A finned roller at each end of a pool cleaner throws up water and dirt. We need a guard over it, from the body out past the roller's top.

Take the roller's axis as datum. The fins sweep a radius of 47.5 mm. Three posts on the body end 56 mm above the axis and 30 mm behind it, at the middle and 90 mm to each side. Each takes a 3.5 mm thread-forming screw from below. The body's wall is 48 mm behind the axis, and a cover's edge hangs 58 mm above it. The fins reach 152 mm to each side of the middle, and the tracks start at 162 mm.

The only loads are splash and the odd hand. The guard lives in chlorinated water and sun. Two per cleaner, 60,000 a year.

Splash is a light load, so a thin polypropylene moulding will do; it is tough and stands chlorinated water, but needs a UV stabiliser for the sun. I give it one section, about 2.7 mm thick, over a length of 312 mm, which covers the fins and stays 6 mm inside the tracks.

The back is flat and lies against the three posts, 5.8 mm above the fins. Past the roller's top the strip bends down and ends 28 mm in front of the axis. There it follows the roller more closely, with 1.7 mm left to the fins at the tightest place.

Three 3.9 mm holes pass the screws. With no ribs or undercuts, the mould opens straight up and down and parts along the strip's edges.

The part in FreeCAD (millimetres):

```python
"""Strip. Splash strip over a roller; it is screwed to three posts of the chassis.
The roller's axis runs along x at y = -170, z = 47; z is up, and the body lies behind, toward +y."""

import FreeCAD as App
import Part
from FreeCAD import Vector
from math import cos, tan

CLEAR = {4.2: 4.6, 3.5: 3.9, 2.9: 3.2}      # clearance hole
STRIP_HALF, STRIP_BACK, STRIP_Z = 156, -126, (100.3, 103)
STRIP_TOP = [(STRIP_BACK, STRIP_Z[1]), (-171, STRIP_Z[1], 50), (-191, 96), (-192, 94), (-198, 91)]      # (y, z)
STRIP_UNDER = [(-196.8, 88.6), (-190, 92), (-188.6, 94), (-170.6, STRIP_Z[0], 47), (STRIP_BACK, STRIP_Z[0])]
STRIP_SCREWS = [(x, -140) for x in (-90, 0, 90)]


def outline(x, corners):
    """A face at x through corners (y, z) or (y, z, radius)."""
    points = [Vector(x, c[0], c[1]) for c in corners]
    arcs = []
    for k, corner in enumerate(corners):
        at = points[k]
        if len(corner) < 3:
            arcs.append((at,))
            continue
        before = (at - points[k - 1]).normalize()
        after = (points[(k + 1) % len(points)] - at).normalize()
        turn, radius = before.getAngle(after), corner[2]
        inward = (after - before).normalize()
        reach, bulge = radius * tan(turn / 2), radius / cos(turn / 2) - radius
        arcs.append((at - before * reach, at + inward * bulge, at + after * reach))
    edges = []
    for arc, following in zip(arcs, arcs[1:] + arcs[:1]):
        if len(arc) == 3:
            edges.append(Part.Arc(*arc).toShape())
        edges.append(Part.LineSegment(arc[-1], following[0]).toShape())
    return Part.Face(Part.Wire(edges))


strip = outline(-STRIP_HALF, STRIP_TOP + STRIP_UNDER).extrude(Vector(2 * STRIP_HALF, 0, 0))
holes = [Part.makeCylinder(CLEAR[3.5] / 2, STRIP_Z[1] - STRIP_Z[0], Vector(x, y, STRIP_Z[0]))
         for x, y in STRIP_SCREWS]
strip = strip.cut(holes)

result = strip
Part.show(result)
```
